The lowest of eleven negative sheets in a stacked lithium-ion cell carries a graphite coat, 0.09 mm a side, and feeds its current to a shared tab. Take the centre of the coated area as datum. The facing cathode is 42 x 53 mm on the same centre, and the coated area must overlap it by 1 mm all round. The separator ends at y 28.5. The tab is 8 mm wide, centred on x 11.5; it starts at y 32.5 and its underside is 0.34 mm below the sheet's mid-plane. The ten other sheets' connections, 0.08 mm thick together, lie between this one and the tab, and one weld joins them all within the tab's first 5 mm. They come together about 1.7 mm above this sheet. The stack may slide 0.4 mm away from the tab. This sheet carries 0.075 A; 20,000 a year are needed.

Copper does not alloy with lithium at the graphite's potential, so the sheet is copper foil, 0.008 mm thick. It is coated on the coil, calendered and laser cut to 44 x 55 mm, with 1 mm corners that will not pierce the separator.

The connection is an ear of the same foil, cut from the coil's bare margin, so there is no extra joint. At 10 mm it is 1 mm wider than the tab on each side, and 0.075 A through 0.08 mm² is 0.9 A/mm².

A straight ear would tear or load the weld when the stack slides. This one stays flat for 0.4 mm past the separator, climbs 1.7 mm to where the ears meet, then falls at 72° to lie flat under the tab. The bow makes it about 2.5 mm longer than the straight line, against 0.4 mm of movement. It ends at y 37.5, 5 mm along the tab.

The part in CadQuery (millimetres):

```python
"""Anode 1. The foil of a sheet. Only the bare ear differs from level to level."""

from math import radians, tan
import cadquery as cq


class Electrode:
    def __init__(self, count, width, length, foil, coat, ear_x):
        self.count = count
        self.width = width
        self.length = length
        self.foil = foil
        self.coat = coat
        self.ear_x = ear_x


BODY_Y = 31.5
TAB_T = 0.1
TAB_L = 33.5
TAB_PITCH, TAB_FREE = 23, 19.5
COLLAR_T = 0.28
OVERHANG = 1  # of anode over cathode all round, and of separator over anode at its open ends
CATHODE = Electrode(10, 42, 53, 0.012, 0.07, -TAB_PITCH / 2)
ANODE = Electrode(CATHODE.count + 1, CATHODE.width + 2 * OVERHANG, CATHODE.length + 2 * OVERHANG, 0.008, 0.09, TAB_PITCH / 2)
POLES = (CATHODE, ANODE)
SHEET_R, EAR_W, EAR_BEND_R = 1, 10, 0.06
EAR_FLAT, EAR_FAN, EAR_FALL = 0.4, 0.8, 72  # run past the separator, run to gather the ears, angle down to the tab
EAR_CREST = 1.95  # height above the stack's underside at which the ears meet
WELD_L = 5  # lap of the ears on the tab
SEPARATOR_W, SEPARATOR_T = ANODE.length + 2 * OVERHANG, 0.015
WRAP = 0.04
FOLD_PLAY = 0.1  # from a sheet to its fold, and from there to the outer turn
TAPE_T = 0.05
PITCH = sum(kind.foil + 2 * kind.coat + SEPARATOR_T for kind in POLES)
WELD_T = TAB_T + max(kind.count * kind.foil for kind in POLES)
STACK_W = ANODE.width + 4 * FOLD_PLAY
STACK_H = CATHODE.count * PITCH + ANODE.foil + 2 * (ANODE.coat + SEPARATOR_T + WRAP)
POUCH_L = 78
FILM = 0.113
GAP = 0.1
BULGE = (COLLAR_T - TAB_T) / 2 + WELD_T + TAPE_T  # the limp back gives way to each taped weld
SEAL_Z = FILM + BULGE
STACK_Z = SEAL_Z - GAP / 2 + TAPE_T
TAB_Z = SEAL_Z - COLLAR_T / 2
TAB_Y = POUCH_L + TAB_FREE - TAB_L
EAR_END = TAB_Y + WELD_L - BODY_Y  # from the middle of its sheet


def sheet_z(kind, level):
    """The middle of an electrode; both outer sheets are anodes."""
    return STACK_Z + STACK_H / 2 + (level - (kind.count - 1) / 2) * PITCH


def sheet_side(kind, level):
    """The corners (y, z) of a foil's middle line: flat until clear of the separator, gathered in a bow that gives slack, then down under the tab."""
    lift = (level + 0.5 - kind.count) * kind.foil
    clear = SEPARATOR_W / 2 + EAR_FLAT
    y = clear + EAR_FAN + lift * tan(radians(EAR_FALL / 2))
    crest, foot = (z + lift - sheet_z(kind, level) for z in (STACK_Z + EAR_CREST, TAB_Z - TAB_T / 2))
    return [(-kind.length / 2, 0), (clear, 0), (y, crest), (y + (crest - foot) / tan(radians(EAR_FALL)), foot), (EAR_END, foot)]


def sheet_outline(kind, end):
    """The corners (x, y) of a sheet whose ear reaches to y = end."""
    x, y = kind.width / 2, kind.length / 2
    left, right = kind.ear_x - EAR_W / 2, kind.ear_x + EAR_W / 2
    return [(-x, -y), (x, -y), (x, y), (right, y), (right, end), (left, end), (left, y), (-x, y)]


kind = ANODE
level = 0

side = cq.Wire.makePolygon([cq.Vector(0, y, z) for y, z in sheet_side(kind, level)]).fillet(EAR_BEND_R)
plan = (
    cq.Workplane("XY")
    .workplane(offset=-2 * STACK_H)
    .polyline(sheet_outline(kind, EAR_END))
    .close()
    .extrude(4 * STACK_H)
    .edges("|Z")
    .fillet(SHEET_R)
)
foil = (
    cq.Workplane("XZ", origin=(0, -kind.length / 2, 0))
    .rect(STACK_W, kind.foil)
    .sweep(side)
    .intersect(plan)
)

result = foil
```
